This hub carries a driven wheel on a 40 mm shaft. Measure along the shaft from the middle of the wheel's 6 mm steel disc, which has a 60.3 mm hole and is welded on. Two flanged plain bushes, 44 mm outside and 26 long including their 2 mm flanges, are pressed in from the ends. The flanges run between thrust faces at -66.2 and +32.2. A removable 16 mm pin crosses shaft and hub at -28. From under its head to its retaining ring's hole is 64 mm. The wheel carries 1,800 N, three times that in a jolt, and up to 450 N m of drive torque. It runs in wet concrete. 600 a year.

Everything here is round and must be concentric, so the hub is turned from S355, which also welds well to the disc. Thrust faces 98.4 mm apart, less two flanges, leave 94.4. I make the hub 94 long, from -64 to +30, for 0.4 mm of float.

The bore is 44 mm right through, so both bushes share one cut. They end at -40 and +6, clear of the pin hole. The neck is 60 mm across: it fits the disc, and the pin's retaining ring just clears it. That leaves an 8 mm wall. At 450 N m the pin presses with 450,000 / 52 = 8,650 N on each side, or 8,650 / (16 x 8) = 68 MPa.

Beyond the disc the hub steps up to 78 mm. The 9 mm shoulder at +3 sets the disc square before welding. The cross hole is reamed through both walls so that the pin slides out by hand.

The part in build123d (millimetres):

```python
"""Wheel hub."""

from build123d import *

DISC_T = 6
HUB_IN, HUB_OUT, HUB_D, HUB_BOSS, HUB_BORE = -64, 30, 60, 78, 44  # along the axle, from the wheel's middle
DRIVE_PIN_AT = -28
DRIVE_PIN_HOLE = 16
CUT = Mode.SUBTRACT


def outline(*points, mode=Mode.ADD):
    """A polygon; a third number rounds that corner."""
    with BuildSketch() as shape:
        with BuildLine():
            Polyline(*[p[:2] for p in points], close=True)
        make_face()
        for p in points:
            if len(p) == 3:
                fillet(shape.vertices().sort_by_distance((p[0], p[1], 0))[0], p[2])
    add(shape.sketch, mode=mode)


def rod(d, a, b, mode=Mode.ADD):
    way = Vector(b) - Vector(a)
    add(Solid.make_cylinder(d / 2, way.length, Plane(Vector(a), z_dir=way)), mode=mode)


def turned(*profile, mode=Mode.ADD):
    """Revolves (radius, z) points about z."""
    with BuildSketch(Plane.XZ) as half:
        outline(*profile)
    revolve(half.sketch, Axis.Z, mode=mode)


bore, neck, boss = HUB_BORE / 2, HUB_D / 2, HUB_BOSS / 2
with BuildPart() as part:
    turned((bore + 0.5, HUB_IN), (neck - 1, HUB_IN), (neck, HUB_IN + 1), (neck, DISC_T / 2), (boss, DISC_T / 2), (boss, HUB_OUT - 3),
           (boss - 3, HUB_OUT), (bore + 0.5, HUB_OUT), (bore, HUB_OUT - 0.5), (bore, HUB_IN + 0.5))
    rod(DRIVE_PIN_HOLE, (-HUB_D, 0, DRIVE_PIN_AT), (HUB_D, 0, DRIVE_PIN_AT), CUT)

result = part.part
```
